- Closes the front end of each arm of a serving robot and looks like a simple fist. In view, painted, wiped daily.
- Datum: the vertical screw that holds the tray frame, where it crosses the arm's axis.
- Arm: level tube, 25.4 mm outside, ending 15 mm ahead of the datum.
- From above, an M5 cap screw, head 8.5 mm across, seats on top of the tube. From below, a metal spacer of 9.5 mm enters the tube.
- The tray bar's top lies 38 mm below the axis. Tube, spacer and bar carry the load; this piece must not be squeezed between them.
- The tray lies between the two arms. Its rim runs 36 mm to the side of the arm's axis, at almost the same height, and must clear this piece.
- A sensor cable leaves the tube's open end and must go straight down 26 mm ahead of the datum. Its plug needs a 13 mm hole.
- 120 a year, without costly tools.

Nothing presses on this piece, so looks and low tooling decide. I turn it as an egg from ABS bar, 103 mm long and 68 mm across, and paint it. At 34 mm radius its belly stays 4 mm above the tray bar, out of the clamped stack, and 2 mm clear of the tray's rim, so it can't grow any fatter.

A blind bore of 26 mm slips over the tube and runs 34 mm past the datum. The tube stops at 15 mm, which leaves 19 mm for the cable to turn down into its 13 mm hole.

From above I drill a well of 9.5 mm for the screw's head, and from below 10 mm for the spacer. Both pass right through to the bore. Head and spacer therefore stop the hand from sliding or turning without clamping it, and it needs no fastener of its own. At the wrist the wall thins to 2 mm, so the egg runs neatly into the tube.

The model, in FreeCAD:

```python
"""Hand."""

import FreeCAD as App
import Part
from FreeCAD import Vector

FOREARM = 232
ARM_BORE = 26
HAND_WRIST, HAND_GIRTH, HAND_FLANK, HAND_TIP = (42, 15), (9, 34), (-52, 16.5), -61  # along, radius
HAND_WIRE, HAND_BORE = -26, -34
WELL_D, BAR_DROP = 9.5, 38
TRAY_SOCKET = 10
ARM_WIRE_D = 13


def tangent_arc(start, end, tangent):
    """The arc that leaves start along a unit tangent and reaches end, and its unit tangent there."""
    chord = end - start
    along = chord / chord.Length
    cosine = tangent.dot(along)
    middle = start + (tangent + along) * (chord.Length / 2 / (1 + cosine))
    return Part.Arc(start, middle, end).toShape(), along * (2 * cosine) - tangent


def hand_arcs():
    girth, side, tip = Vector(*HAND_GIRTH, 0), Vector(*HAND_FLANK, 0), Vector(HAND_TIP, 0, 0)
    wrist, _ = tangent_arc(girth, Vector(*HAND_WRIST, 0), Vector(1, 0, 0))
    flank, tangent = tangent_arc(girth, side, Vector(-1, 0, 0))
    end, _ = tangent_arc(side, tip, tangent)
    return wrist, flank, end


def egg(wrist, flank, end):
    a, b = Vector(*HAND_WRIST, 0), Vector(HAND_TIP, 0, 0)
    foot = Vector(a.x, 0, 0)
    closing = [Part.LineSegment(a, foot).toShape(), Part.LineSegment(foot, b).toShape()]
    profile = Part.Face(Part.Wire([wrist] + closing + [end, flank]))
    return profile.revolve(Vector(0, 0, 0), Vector(1, 0, 0), 360)


def tray_screw_way(x):
    """Above the tube the well for a screw's head, under it the socket for a tray spacer. Both key the cover, and neither clamps it."""
    well = Part.makeCylinder(WELL_D / 2, BAR_DROP, Vector(x, 0, 0))
    socket = Part.makeCylinder(TRAY_SOCKET / 2, BAR_DROP, Vector(x, 0, -BAR_DROP))
    return well.fuse(socket)


body = egg(*hand_arcs())
hand = body.cut(Part.makeCylinder(ARM_BORE / 2, FOREARM / 2, Vector(HAND_BORE, 0, 0), Vector(1, 0, 0)))
hand = hand.cut(tray_screw_way(0))
hand = hand.cut(Part.makeCylinder(ARM_WIRE_D / 2, BAR_DROP, Vector(HAND_WIRE, 0, -BAR_DROP)))  # sensor lead

result = hand
Part.show(result)
```
